Each wing tip of a small aeroplane has a position lamp for flying at dusk. The lamp needs a cover that lets its light out sideways and looks dark when it is off.

- The lamp board is 17 × 5 mm with 1 mm corner radii, 0.8 mm thick. It lies on the wing's end face, centred under the cover.
- The lamp needs up to 3 mm above the board.
- The cover is glued to the same face, in a notch 24.2 mm long that is open below and has upper corners of 4.1 mm radius. The face ends about 1 mm below the centre line of cover and board.
- It may stand up to 6 mm from that face.
- It is among the outermost points of the wing and will scrape grass and door frames.
- Sunlight, dry weather.
- 6,000 a year, the same for left and right.

Knocks and light together point to polycarbonate, tinted smoke-grey so that the lamp is hidden until it is lit. It is injection-moulded as an open cup, parted at the rim, so it needs no slides.

The outside is 24 × 8 mm with round ends, which leaves 0.1 mm at each end of the notch. It is 5.5 mm high. The wall is 1.2 mm all over. Inside, the rim measures 21.6 × 5.6 mm, so the 5 mm board has 0.3 mm on each side. The hollow is 4.3 mm deep, which leaves 3.5 mm above the board for the lamp.

The cover reaches 4 mm below its centre line and the wing's face only about 1 mm, so the lower long wall hangs free and the face can't hold it. The 0.3 mm gap between that wall and the board is therefore filled with glue from below, so that the board, which is fixed to the face, holds the wall against grass. The glue is a thick one, which bridges the gap and doesn't run to the lamp.

The sides taper by 2° to release from the mould. The outer edge is rounded to 3 mm, so that the tip slides off what it touches, and the inner edge to 1.8 mm, which keeps the wall even round the bend.

The part in CadQuery (millimetres):

```python
"""Tip lens."""

import cadquery as cq

DRAFT = 1
LENS = (24, 8, 5.5)
LENS_WALL = 1.2  # it leaves 0.3 beside the board, which is filled with glue along the lower wall

length, width, high = LENS
lens = (
    cq.Workplane("XY")
    .slot2D(length, width)
    .extrude(high, taper=2 * DRAFT)
    .faces(">Z")
    .edges()
    .fillet(3)
)
hollow = (
    cq.Workplane("XY")
    .slot2D(length - 2 * LENS_WALL, width - 2 * LENS_WALL)
    .extrude(high - LENS_WALL, taper=2 * DRAFT)
    .faces(">Z")
    .edges()
    .fillet(3 - LENS_WALL)
)

result = lens.cut(hollow)
```
